Two 30216 taper roller bearings stand back to back in the neck of a milling head, and a spacer keeps their outer rings apart. Heights count from the lower ring's upper face.

- The rings are 140 across, in a 140 mm housing bore, and 41.5 apart.
- Next to each ring the middle must stay open to at least 124, to clear the roller cages.
- A second spacer between the inner rings, 92 across, is ground to set 0.02 of preload. This one must not spoil that by being out of parallel.
- Grease comes from a nipple through a 3 mm hole in the housing wall at 29.75. It must reach the space between the bearings at whatever angle the spacer is turned.
- Thrust between the rings: about 12 kN across the lower bearing × 0.5 / 1.4 (the 30216's thrust factor Y) = 4.3 kN.
- 60 a year, at up to 70 °C.

Strength does not size this ring. At its thinnest section, 124 to 135 across, 4.3 kN spreads over 2,240 mm², which is 1.9 N/mm². What counts is that both ends are parallel, because a 0.02 preload is set against them. The spacer is turned from C45 tube and both faces are then ground.

It is 41.5 long and 139.9 across, so it slides into the 140 bore. The bore is 124, just what the cages need, which leaves the widest faces against the bearing rings.

A groove 8 wide and about 2.5 deep runs round the outside, centred at 29.75. Grease from the housing's 3 mm hole fills it at any angle of the spacer, and the hole may sit 2.5 mm high or low. Three 4 mm holes, 120° apart, lead from the groove to the inside, so the grease enters at three places.

The model, in CadQuery:

```python
"""Outer spacer. Its groove and holes lead the grease in between the hub's bearings"""

import cadquery as cq

SLIP = 0.1  # the spacer is so much smaller than its housing bore
B30216 = (80, 140, 28.25, 14, 21)  # taper rollers
HUB_COLLAR_Z = 150
HUB_NUT_Z = 248
OUTER_SPACER_Z = (HUB_COLLAR_Z + B30216[2], HUB_NUT_Z - B30216[2])
OUTER_SPACER_BORE = 124
HUB_NIPPLE_Z, HUB_NIPPLE_ANGLE, HUB_WAY_D, HUB_GROOVE = 208, 60, 4, (135, 8)  # groove round the outer spacer: diameter, width

(bottom, top), d = OUTER_SPACER_Z, B30216[1] - SLIP
way_z = HUB_NIPPLE_Z - bottom

spacer = (
    cq.Workplane("XY")
    .circle(d / 2)
    .circle(OUTER_SPACER_BORE / 2)
    .extrude(top - bottom)
    .faces("<Z or >Z")
    .edges()
    .chamfer(0.5)
)

groove = (
    cq.Workplane("XY", origin=(0, 0, way_z - HUB_GROOVE[1] / 2))
    .circle(d / 2 + 1)
    .circle(HUB_GROOVE[0] / 2)
    .extrude(HUB_GROOVE[1])
)
spacer = spacer.cut(groove)

way = (
    cq.Workplane("YZ", origin=(HUB_GROOVE[0] / 2, 0, way_z))
    .circle(HUB_WAY_D / 2)
    .extrude(-(d - OUTER_SPACER_BORE) / 2)
)
for k in range(3):
    spacer = spacer.cut(way.rotate((0, 0, 0), (0, 0, 1), HUB_NIPPLE_ANGLE + 360 * k / 3))

result = spacer
```
